- Lets a person release a breaker's latch by pressing a knob; one rod trips, another closes.
- Datum: outer face of the drive's front plate, distances counted outward. The plate is 25 mm thick, with an 8.2 mm guide hole; behind its inner face the rod's way is clear for 23 mm once the lever has turned.
- The release lever lies from 27.5 to 42.5 mm. Its edge is 5.2 mm beside the rod's axis, at an arm of 30 mm, and it moves sideways, square to the rod.
- It must turn at least 10° and at most 14°, against up to 4 N·m.
- Outer guide: 10.2 mm bore, inner end at 85 mm. The knob, with an M6 stud 10 long, seats at 138 mm.
- Stroke 22 mm, with a firm stop at both ends; a spring returns the rod.
- Outdoor cabinet, no oiling; 600 rods a year.

The hand pushes along the rod but the lever moves across it, so the rod carries a cone. It grows from 10 to 24 mm diameter over 18 mm and wedges the lever aside by 6.6 mm: about 13° at the 30 mm arm. The cone starts 4.5 mm in front of the lever, so a light touch does nothing. The lever resists with 4/0.03 = 133 N, which the 21° slope turns into about 52 N of push before friction.

Both stops are turned on. The back of the cone rests against the outer guide. After 22 mm, the step from the 10 mm body to the 8 mm tip meets the front plate. The tip stays in the plate's hole throughout, so the rod is guided on both sides of the cone.

I turn it in one piece from stainless 303, which cuts freely and needs no plating on its sliding surfaces. The outer end is tapped M6, 16 deep, for the knob.

CAD program (OpenSCAD, mm):

```openscad
// Push rod. Its cone wedges a release lever aside; its tip slides in the front plate up to a step, and at rest its shoulder bears on the button guide.
// z points outward, to the knob; z = 0 lies 100 mm behind the front plate's outer face, the brief's datum.

$fn = 96;
eps = 0.01;

PLATE_T = 25;
FRONT_W = 75;
FRONT_FACE_W = FRONT_W + PLATE_T;
RELEASE_T = 15;
GUARD_STAND = 95;
GUARD_T = 4;
GUARD_FACE_W = FRONT_FACE_W + GUARD_STAND + GUARD_T;
PUSH_ROD_D = 10;
PUSH_CONE_D = 24;
PUSH_STROKE = 22;
PUSH_IDLE = 4;
PUSH_TIP_D = 8;
PUSH_TIP_W = FRONT_W - 1;
PUSH_TIP_R = 1;
PUSH_SHOULDER_W = FRONT_FACE_W + PUSH_STROKE;
BUTTON_STEM = 14;
BUTTON_GUIDE_H = 16;
KNOB_GAP = 1;
KNOB_W = GUARD_FACE_W + BUTTON_GUIDE_H + KNOB_GAP + PUSH_STROKE;
COIL_AXIS = 35;
COIL_W = FRONT_FACE_W + COIL_AXIS;
RELEASE_W = COIL_W - RELEASE_T / 2;
PUSH_RIM_W = RELEASE_W + RELEASE_T + 0.5 + PUSH_STROKE;  // where a push rod's cone ends
PUSH_RIM = 13;  // the length of its rim
SMALL_TAP = 16;
CENTRE_DEPTH = 4;  // of a 60 degree centre hole
M6_PITCH = 1;  // ISO 261, coarse

// Blind threads from a face down to their end; the core hole goes three pitches further, and ends in the drill's point.
module tapped(size, face, end, pitch) {
    core = size - pitch;
    bottom = end - 3 * pitch;
    rotate_extrude()
        polygon([
            [0, bottom - core / 2 * tan(20)],
            [core / 2, bottom],
            [core / 2, end],
            [size / 2, end],
            [size / 2, face + eps],
            [0, face + eps]
        ]);
}

r = PUSH_ROD_D / 2;
tip = PUSH_TIP_D / 2;
cone = PUSH_CONE_D / 2;
stop = GUARD_FACE_W - BUTTON_STEM;

head = [
    [r, PUSH_RIM_W - PUSH_STROKE + PUSH_IDLE],
    [cone, PUSH_RIM_W],
    [cone, PUSH_RIM_W + PUSH_RIM],
    [cone - 3, stop],
    [r, stop]
];
centre = [
    [0, PUSH_TIP_W + CENTRE_DEPTH],
    [CENTRE_DEPTH * tan(30), PUSH_TIP_W]
];
tip_round = [
    for (a = [-90 : 5 : 0])
        [tip - PUSH_TIP_R + PUSH_TIP_R * cos(a), PUSH_TIP_W + PUSH_TIP_R + PUSH_TIP_R * sin(a)]
];

difference() {
    rotate_extrude()
        polygon(concat(
            centre,
            tip_round,
            [[tip, PUSH_SHOULDER_W], [r, PUSH_SHOULDER_W]],
            head,
            [[r, KNOB_W], [0, KNOB_W]]
        ));
    tapped(6, KNOB_W, KNOB_W - SMALL_TAP, M6_PITCH);
}
```
